- Holds both spindle bearings of a wood lathe in line, inside a welded sheet-steel column.
- Datum: x = 0 is the column's outer face toward the work; x points to the work.
- Column: a 3 mm wall behind x 0 with a 107.4 mm hole, and a bulkhead from x -245 to -235 with an 86.3 mm hole.
- Front bearing 6208, 80 × 18, from x -19 to -1. Rear bearing 6206, 62 × 16, from x -260 to -244.
- The spindle between them is up to 39.4 mm thick, with a 46 mm circlip just behind the front bearing. It lengthens as it warms.
- Front cap: seats at x 1, four M6 screws on a 94 mm circle reaching 10 mm in. Rear cap: seats at x -262, four M5 on 74 mm, reaching 8 mm in.
- End thrust 1200 N in work, 1500 N while the work is wound tight, toward -x.
- 300 a year; fine dust.

Two bearings 242 mm apart must stay in line although their housing is welded into thin sheet. I turn the housing as one piece from heavy S235 tube, which welds readily. It goes in with stock left in both seats, and these are bored in one set-up after welding, so distortion does not reach the alignment.

The outside is 86 mm, with a 107 mm head, 27 mm long, at the front. The head gives the M6 threads a 13.5 mm wall around the 80 mm seat. At the rear the wall is 12 mm, with the M5 threads in its middle.

End thrust goes into the shoulder behind the front bearing. Between 72 and 80 mm it has 955 mm², so 1500 N presses with 1.6 MPa. The rear seat leaves its bearing 0.3 mm in front and 2 mm behind, of which the cap's spigot takes 1.5. The ring is therefore not held there and can slide back as the spindle grows. Behind the front shoulder a 72 mm recess clears the circlip, and the 57 mm bore clears the spindle.

The model, in CadQuery:

```python
"""Bearing tube, turned about z: the brief's x is z here, with the same zero."""

import cadquery as cq

TUBE_D = 86
TUBE_BORE = 57.15
FRONT_SEAT_D, REAR_SEAT_D = 80, 62  # 6208 and 6206
FRONT_BEARING_X, REAR_BEARING_X, TUBE_END = -19, -260, -262
NOSE_CAP_X = 1
NOSE_CAP_D = 107
NOSE_CAP_PCD = 94
REAR_CAP_PCD = 74
PITCH = {5: 0.8, 6: 1}
LEAD = 0.5


def holes(d, pcd, z, way, depth):
    """Four holes on a bolt circle, from z up (way 1) or down (way -1)."""
    return (
        cq.Workplane("XY", origin=(0, 0, z))
        .polarArray(pcd / 2, 45, 360, 4)
        .circle(d / 2)
        .extrude(way * depth)
    )


def core(d):
    """The tap drill of a coarse thread."""
    return round(d - PITCH[d] + 0.01, 1)


def tapped(d, pcd, z, way, depth):
    """Blind threads, with the core hole three pitches deeper."""
    return holes(d, pcd, z, way, depth).union(
        holes(core(d), pcd, z, way, depth + 3 * PITCH[d])
    )


# Half section (r, z): up the outside, then down through the seats and the bore
profile = [
    (TUBE_D / 2 - LEAD, TUBE_END),
    (TUBE_D / 2, TUBE_END + LEAD),
    (TUBE_D / 2, -26),
    (NOSE_CAP_D / 2, -26),
    (NOSE_CAP_D / 2, NOSE_CAP_X - LEAD),
    (NOSE_CAP_D / 2 - LEAD, NOSE_CAP_X),
    (FRONT_SEAT_D / 2 + LEAD, NOSE_CAP_X),
    (FRONT_SEAT_D / 2, NOSE_CAP_X - LEAD),
    (FRONT_SEAT_D / 2, FRONT_BEARING_X),
    (72 / 2, FRONT_BEARING_X),
    (72 / 2, FRONT_BEARING_X - 10),
    (TUBE_BORE / 2, FRONT_BEARING_X - 10),
    (TUBE_BORE / 2, REAR_BEARING_X + 16.3),
    (REAR_SEAT_D / 2, REAR_BEARING_X + 16.3),
    (REAR_SEAT_D / 2, TUBE_END + LEAD),
    (REAR_SEAT_D / 2 + LEAD, TUBE_END),
]

result = (
    cq.Workplane("XZ")
    .polyline(profile)
    .close()
    .revolve(360, (0, 0, 0), (0, 1, 0))
    .cut(tapped(6, NOSE_CAP_PCD, NOSE_CAP_X, -1, 14))
    .cut(tapped(5, REAR_CAP_PCD, TUBE_END, 1, 11))
)
```
